A compound gear, second in a servo's train, running free on a fixed hardened pin of 1.5 mm. Datum: the boss face that it rests on, z up.

Toward the motor, 5.6 away, a pinion drives it: 10 teeth, module 0.2, shift +0.4, thinned 0.01, z = -0.8 to 1.0. On the same side, 6.0 away, it drives a wheel: 47 teeth, module 0.2, shift -0.4, thinned 0.03, z = 1.5 to 2.5. All teeth are 20 degrees, with 0.04 of thinning a mesh.

The next gear on the pin starts at z = 3.0. On the opposite side, 6.9 away, a skirt 9.3 across turns with its underside at z = 1.2. Leave 0.1 of end play above and below.

It takes 19 mN m at stall and turns at about 4,000 rpm, greased. The shop's hobs are too coarse for these teeth, and it cannot hone a bore this small. 20,000 a year.

The centres settle the teeth: 56 less 10 gives a 46-tooth wheel, and 60 less 47 gives a 13-tooth pinion. Shifts of -0.4 and +0.4 match their mates.

Hobbing is ruled out, so wheel and pinion are metal injection moulded as one piece in 16MnCr5. The bore is reamed to 1.515 while the steel is soft, and the gear is then case-hardened. One piece also avoids a press joint where only 0.37 of metal lies between the bore and the pinion's roots.

The wheel is 9.44 across, wide enough to reach under the turning skirt. It is therefore kept to 0.8 thick, and its top at z = 0.9 passes 0.3 below.

The pinion's teeth run up to z = 2.75, past the whole width of the 47-tooth wheel. A plain end, 2.22 across and 0.15 high, takes the rubbing against the next gear. The total height is 2.8, which leaves 0.1 at each end.

The model, in CadQuery:

```python
"""Gear 1. The origin is on its underside, which runs 0.1 above the boss face: add 0.1 for heights from there."""

import math
import cadquery as cq

LEAD_IN = 0.15


class Gear:
    def __init__(self, module, teeth, shift, addendum, thinned):
        self.module = module
        self.teeth = teeth
        self.shift = shift
        self.addendum = addendum
        self.thinned = thinned


WHEEL_1 = Gear(0.2, 46, -0.4, 1, 0.03)
PINION_1 = Gear(0.2, 13, 0.4, 0.9, 0.01)
PRESSURE_ANGLE = 20
DEDENDUM = 1.25
ROOT_FILLET = 0.38  # in modules, as on the basic rack of ISO 53


def tip_d(gear):
    return gear.module * (gear.teeth + 2 * (gear.shift + gear.addendum))


def root_d(gear):
    return gear.module * (gear.teeth + 2 * (gear.shift - DEDENDUM))


MIDDLE_PIN = 1.5
RUNNING = 0.015
GEAR_1_H = 2.8
WHEEL_1_W = 0.8
PINION_1_H = 2.65


def flank(gear):
    """Radius and half angle of a tooth at both ends of its root fillet, and at the foot, middle and tip of its involute."""
    alpha = math.radians(PRESSURE_ANGLE)
    pitch = gear.module * gear.teeth / 2
    base, root, tip = pitch * math.cos(alpha), root_d(gear) / 2, tip_d(gear) / 2
    thick = gear.module * (math.pi / 2 + 2 * gear.shift * math.tan(alpha)) - gear.thinned
    involute = lambda a: math.tan(a) - a
    half = lambda r: thick / (2 * pitch) + involute(alpha) - involute(math.acos(min(base / r, 1)))
    spread = math.asin(ROOT_FILLET * gear.module / (root + ROOT_FILLET * gear.module))
    blend = (root + ROOT_FILLET * gear.module) * math.cos(spread)
    foot = max(base, blend)
    radii = ([blend] if blend < foot else []) + [foot, (2 * foot + tip) / 3, tip]
    return [(root, math.degrees(half(blend) + spread))] + [(r, math.degrees(half(r))) for r in radii]


def polar(radius, degrees):
    return radius * math.cos(math.radians(degrees)), radius * math.sin(math.radians(degrees))


def teeth(gear):
    """Section of a spur gear with a tooth on +x."""
    side, step = flank(gear), 360 / gear.teeth
    (root, root_half), (tip, _) = side[0], side[-1]
    fillet = ROOT_FILLET * gear.module
    section = cq.Workplane("XY").moveTo(*polar(root, -root_half))
    for k in range(gear.teeth):
        middle = k * step
        up, down = ([polar(r, middle + way * a) for r, a in side] for way in (-1, 1))
        section = section.radiusArc(up[1], fillet)
        if len(up) > 4:
            section = section.lineTo(*up[2])
        section = (
            section.threePointArc(up[-2], up[-1])
            .threePointArc(polar(tip, middle), down[-1])
            .threePointArc(down[-2], down[-3])
        )
        if len(down) > 4:
            section = section.lineTo(*down[1])
        section = section.radiusArc(down[0], fillet).threePointArc(
            polar(root, middle + step / 2), polar(root, middle + step - root_half)
        )
    return section.close()


def turned(profile):
    """Half section (radius, height) of a round piece."""
    return cq.Workplane("XZ").polyline(profile).close()


def end_chamfer(across, top, size=LEAD_IN):
    """Half section of what a chamfer takes off the upper ends of teeth."""
    return turned([(across / 2 - size, top), (across / 2 + size, top), (across / 2 + size, top - 2 * size)])


bore = MIDDLE_PIN + RUNNING

gear = (
    teeth(WHEEL_1)
    .extrude(WHEEL_1_W)
    .union(teeth(PINION_1).extrude(PINION_1_H))
    .cut(end_chamfer(tip_d(PINION_1), PINION_1_H).revolve(360, (0, 0, 0), (0, 1, 0)))
    .union(cq.Workplane("XY").circle(root_d(PINION_1) / 2 - 0.02).extrude(GEAR_1_H))
    .faces("<Z")
    .workplane(origin=(0, 0, 0))
    .cskHole(bore, MIDDLE_PIN + 2 * LEAD_IN, 90)
)

result = gear
```
